This is the main body of a six-wheel sewer crawler, filled with dry gas at 0.7 bar and used under 5 m of water; 150 are needed a year. From the centre of the middle axle (x forward, y left, z up), each side carries axles at x = -160, 0 and 160 in 15 x 28 x 7 bearings with outer faces at y = ±42, and six idler gears at x = ±40, ±80 and ±120 on fixed 15 mm pins; the gears are 42.5 mm across and run in grease at y = ±42.5 to ±50.5, under covers that seat at y = ±52. Inside go motors and electronics, 285 long, 67.8 wide and 65 high, which drive the rear axles; a 6 mm lid closes the top from the rear end to x = 140, on a seat at z = 42; a camera lift stands on top at z = 48, a sealed socket faces forward at z = 17, the tether's tail bolts on behind, and the loads are 800 N on the deck, 500 N at the tail and 2.1 kN on an idler pin.

Gear centres 40 mm apart must stay true under load, so axle and idler seats belong in one solid piece. I mill it from a 6061 billet, 386 x 104 x 92 mm, and cut all the seats of a side in one set-up.

The bay is open at the top, 318.5 x 68 mm with 8.5 mm corners for a long cutter. Its 12 mm floor takes blind threads, so no screw opens a path for water. Each gear case is a shallow slot in the flank with its own O-ring groove.

The idler pins are pressed into the wall between bay and gear case. A pin's 2.1 kN acts about 8 mm from the middle of its 9 mm grip, which presses the edge of the hole with roughly 100 MPa; 6061-T6 yields at about 270.

The front 59 mm stays solid for the socket's stepped bore and the lift's front screws. A pocket of 40 x 76 x 27 mm from below takes out about 0.2 kg and drains by itself.

The part in FreeCAD (millimetres):

```python
"""Chassis."""

import math
import FreeCAD as App
import Part
from FreeCAD import Vector

AXLE_PITCH = 160
SIDES = (1, -1)
AXLES = (-AXLE_PITCH, 0, AXLE_PITCH)
GEAR_MODULE = 1.25
GEAR_TEETH = 32
GEAR_PITCH = GEAR_MODULE * GEAR_TEETH
IDLERS = tuple(k * GEAR_PITCH for k in (-3, -2, -1, 1, 2, 3))
INNER_BEARING = 35
IDLER_BEARING = 43.5
END_PLAY = 0.2
SEAT = 0.01  # by which an axle bearing's seat is over its size, so that the ring slides in
PRESS = 0.02
REAR, FRONT, HALF, BELLY, DECK = -197, 189, 52, -44, 48
LID_SEAT = 42
LID_FRONT = 140
BAY_REAR, BAY_FRONT, BAY_HALF, FLOOR = -188.5, 130, 34, -32
GEAR_FLOOR, GEAR_ROOM = 42, 45
RAIL_Z = 31
LID_SCREWS = [(130 - 75 * k, 45 * s) for s in SIDES for k in range(5)]
RAIL_SCREWS = [(x, RAIL_Z) for x in (36, -36, -108)]
COVER_SCREWS = [(108, RAIL_Z), *[(x, -RAIL_Z) for x in (-108, -36, 36, 108)], *[(x, z) for x in (-181, 181) for z in (-26, 26)]]
COVER_DOWELS = [(s * 144, -RAIL_Z) for s in (-1, 1)]
SOCKET_Z, SOCKET_SCREWS = 17, [(-13, -15), (13, -15)]
BELLY_POCKET, BELLY_HALF, BELLY_DEEP = (135, 175), 38, 27  # lightens the solid nose, and drains by itself
BRACKET_SCREWS, BRACKET_DOWEL, PULL_DOWEL = [(-144, 0), (-110, 0)], [(-153, 0)], 6
BRAKE_X = 26.5
BRAKE_Y = 7
CONVERTER_X = -35
CONVERTER_SCREWS = [(x, y) for x in (-51, 51) for y in (-24, 24)]
DRIVE_HOLES = [(-35, -9.5), (35, 9.5)]
DRIVE_BOARDS = [(77, 14.5), (77, -14.5)]
CONTROL_X = 77
CONTROL_HOLES = [(x, y) for x in (-44.5, 44.5) for y in (-26, 26)]
TAIL_SCREWS = [(y, z) for y in (-40, 40) for z in (-12, 14)]
FOOT_Y = 26.5
FOOT_SCREWS = [(x, FOOT_Y * s) for s in SIDES for x in (181, 103, 23, -33)]
CLAMP_X = -181
CLAMP_Y = 45
PITCH = {2: 0.4, 2.5: 0.45, 3: 0.5, 4: 0.7, 5: 0.8, 6: 1, 8: 1.25, 10: 1.5, 12: 1.75, 14: 1.5, 16: 1.5, 20: 1.5}
GROOVE = {1.2: (1.65, 0.9), 1.5: (2, 1.15), 2: (2.7, 1.5)}  # O-ring cord: width and depth of its groove
PLANES = {"X": App.Rotation(Vector(1, 1, 1), 120), "Y": App.Rotation(Vector(1, 0, 0), 90), "Z": App.Rotation()}
WAYS = {"X": Vector(1, 0, 0), "Y": Vector(0, 1, 0), "Z": Vector(0, 0, 1)}


def moved(points, u, v=0):
    return [(a + u, b + v) for a, b in points]


def outline(*corners):
    points = [Vector(u, v, 0) for u, v in corners]
    return Part.Face(Part.makePolygon(points + points[:1]))


def rect(u0, u1, v0, v1, r):
    centres = [(u1 - r, v1 - r), (u0 + r, v1 - r), (u0 + r, v0 + r), (u1 - r, v0 + r)]
    arcs = [Part.makeCircle(r, Vector(u, v, 0), Vector(0, 0, 1), 90 * k, 90 * k + 90) for k, (u, v) in enumerate(centres)]
    lines = [Part.makeLine(a.Vertexes[-1].Point, b.Vertexes[0].Point) for a, b in zip(arcs, arcs[1:] + arcs[:1])]
    return Part.Face(Part.Wire([e for pair in zip(arcs, lines) for e in pair]))


def slot(u0, u1, width):
    r = width / 2
    return Part.Face(Part.Wire([
        Part.makeLine(Vector(u0, -r, 0), Vector(u1, -r, 0)),
        Part.Arc(Vector(u1, -r, 0), Vector(u1 + r, 0, 0), Vector(u1, r, 0)).toShape(),
        Part.makeLine(Vector(u1, r, 0), Vector(u0, r, 0)),
        Part.Arc(Vector(u0, r, 0), Vector(u0 - r, 0, 0), Vector(u0, -r, 0)).toShape(),
    ]))


def pad(sketch, axis, a, b):
    """Extrudes a sketch from a to b along an axis."""
    place = App.Placement(WAYS[axis] * min(a, b), PLANES[axis])
    return sketch.transformed(place.toMatrix()).extrude(WAYS[axis] * abs(b - a))


def spun(*corners):
    """The solid that a half section (r, z) sweeps about z."""
    points = [Vector(r, 0, z) for r, z in corners]
    return Part.Face(Part.makePolygon(points + points[:1])).revolve(Vector(0, 0, 0), Vector(0, 0, 1), 360)


def spots(axis, way, level, points):
    """Places on a face that looks along way * axis, with z out of it."""
    turn = App.Rotation(Vector(0, 0, 1), WAYS[axis] * way)
    return [App.Placement(PLANES[axis].multVec(Vector(u, v, 0)) + WAYS[axis] * level, turn) for u, v in points]


def both(level, points):
    """Places on the left face, then on the right."""
    return [place for s in SIDES for place in spots("Y", s, s * level, points)]


def sink(places, *section):
    tool = spun(*section)
    return [tool.transformed(place.toMatrix()) for place in places]


def bored(places, d, depth, lead=0):
    mouth = [(d / 2 + lead, 0), (d / 2, -lead)] if lead else [(d / 2, 0)]
    return sink(places, (0, 0), *mouth, (d / 2, -depth), (0, -depth))


def drilled(places, d, depth):
    return sink(places, (0, 0), (d / 2, 0), (d / 2, -depth), (0, -depth - 0.3 * d))


def thread_depth(m, grip):
    return math.ceil(2 * (grip + 1.5 * PITCH[m])) / 2


def tapped(places, m, grip):
    """A blind thread for a screw that enters so far, with its tap drill below."""
    thread, core = thread_depth(m, grip), (m - PITCH[m]) / 2
    deep = thread + 2 * PITCH[m]
    return sink(places, (0, 0), (m / 2, 0), (m / 2, -thread), (core, -thread), (core, -deep), (0, -deep - 0.6 * core))


def groove(opening, land, cord, axis, level, way):
    """An O-ring groove round an opening, in the face at level that looks along way * axis."""
    wide, deep = GROOVE[cord]
    bottom = level - way * deep
    return pad(opening(land + wide), axis, level, bottom).cut(pad(opening(land), axis, level, bottom))


def on_x(x=0, y=0, z=0, way=1):
    return spots("X", way, x, [(y, z)])[0]


def bay(by=0):
    """The bay's outline, grown by so much."""
    return rect(BAY_REAR - by, BAY_FRONT + by, -BAY_HALF - by, BAY_HALF + by, 8.5 + by)


def gear_case(by=0):
    """The gear case's outline, grown by so much."""
    return slot(-AXLE_PITCH, AXLE_PITCH, GEAR_ROOM + 2 * by)


section = outline(
    (-HALF, DECK - 1), (-HALF, BELLY + 5), (-HALF + 5, BELLY), (HALF - 5, BELLY),
    (HALF, BELLY + 5), (HALF, DECK - 1), (HALF - 1, DECK), (-HALF + 1, DECK),
)
chassis = pad(section, "X", REAR, FRONT)
chassis = chassis.cut(Part.makeBox(LID_FRONT - REAR, 2 * HALF, DECK - LID_SEAT, Vector(REAR, -HALF, LID_SEAT)))
chassis = chassis.cut(pad(bay(), "Z", FLOOR, DECK))
chassis = chassis.cut(pad(rect(*BELLY_POCKET, -BELLY_HALF, BELLY_HALF, 8.5), "Z", BELLY, BELLY + BELLY_DEEP))
chassis = chassis.cut(groove(bay, 2, 2, "Z", LID_SEAT, 1))
chassis = chassis.cut(tapped(spots("Z", 1, LID_SEAT, LID_SCREWS), 4, 6.5))
chassis = chassis.cut(tapped(spots("Z", 1, LID_SEAT, [(CLAMP_X, s * CLAMP_Y) for s in SIDES]), 4, 6))
chassis = chassis.cut(tapped(spots("Z", 1, DECK, [p for p in FOOT_SCREWS if p[0] > LID_FRONT]), 4, 6))
for s in SIDES:  # gear cases
    chassis = chassis.cut(pad(gear_case(), "Y", s * GEAR_FLOOR, s * HALF))
    bosses = [
        Part.makeCylinder(18.5 / 2, IDLER_BEARING - GEAR_FLOOR, Vector(x, s * GEAR_FLOOR, 0), Vector(0, s, 0))
        for x in IDLERS
    ]
    chassis = chassis.fuse(bosses).removeSplitter()
    chassis = chassis.cut(groove(gear_case, 1.3, 1.5, "Y", s * HALF, s))
axles = both(GEAR_FLOOR, [(x, 0) for x in AXLES])
chassis = chassis.cut(bored(axles, 28 + SEAT, GEAR_FLOOR - INNER_BEARING + END_PLAY, 0.4))  # bearing 6902
chassis = chassis.cut(bored(axles, 24, GEAR_FLOOR - BAY_HALF))
chassis = chassis.cut(bored(both(IDLER_BEARING, [(x, 0) for x in IDLERS]), 15 - PRESS, IDLER_BEARING - BAY_HALF + 3))
chassis = chassis.cut(tapped(both(HALF, COVER_SCREWS + RAIL_SCREWS), 4, 7))
chassis = chassis.cut(drilled(both(HALF, COVER_DOWELS), 4 - PRESS, 7))
chassis = chassis.cut(tapped(spots("Z", 1, FLOOR, BRACKET_SCREWS), 5, 6))  # floor threads
chassis = chassis.cut(drilled(spots("Z", 1, FLOOR, BRACKET_DOWEL), PULL_DOWEL - PRESS, 7))
floor = moved(CONVERTER_SCREWS, CONVERTER_X) + moved(CONTROL_HOLES, CONTROL_X) + [(BRAKE_X, s * BRAKE_Y) for s in SIDES]
floor += [p for at in DRIVE_BOARDS for p in moved(DRIVE_HOLES, *at)]
chassis = chassis.cut(tapped(spots("Z", 1, FLOOR, floor), 3, 6))
chassis = chassis.cut(bored([on_x(FRONT, 0, SOCKET_Z)], 20, FRONT - BAY_FRONT))
chassis = chassis.cut(bored([on_x(FRONT, 0, SOCKET_Z)], 27, 3))
chassis = chassis.cut(bored([on_x(FRONT - 3, 0, SOCKET_Z)], 22, 9, 0.5))  # seat of the socket's O-ring
chassis = chassis.cut(tapped(spots("X", 1, FRONT, SOCKET_SCREWS), 3, 5))
accessories = [(s * y, z) for s in SIDES for y, z in ((35, 18), (21, -26))]
chassis = chassis.cut(tapped(spots("X", 1, FRONT, accessories), 4, 6))  # accessory threads
chassis = chassis.cut(tapped(spots("X", 1, FRONT, [(s * 31, -14) for s in SIDES]), 6, 7))
chassis = chassis.cut(bored([on_x(REAR, 0, 8, -1)], 24, BAY_REAR - REAR))
chassis = chassis.cut(tapped(spots("X", -1, REAR, TAIL_SCREWS), 4, 6))

result = chassis.removeSplitter()
Part.show(result)
```
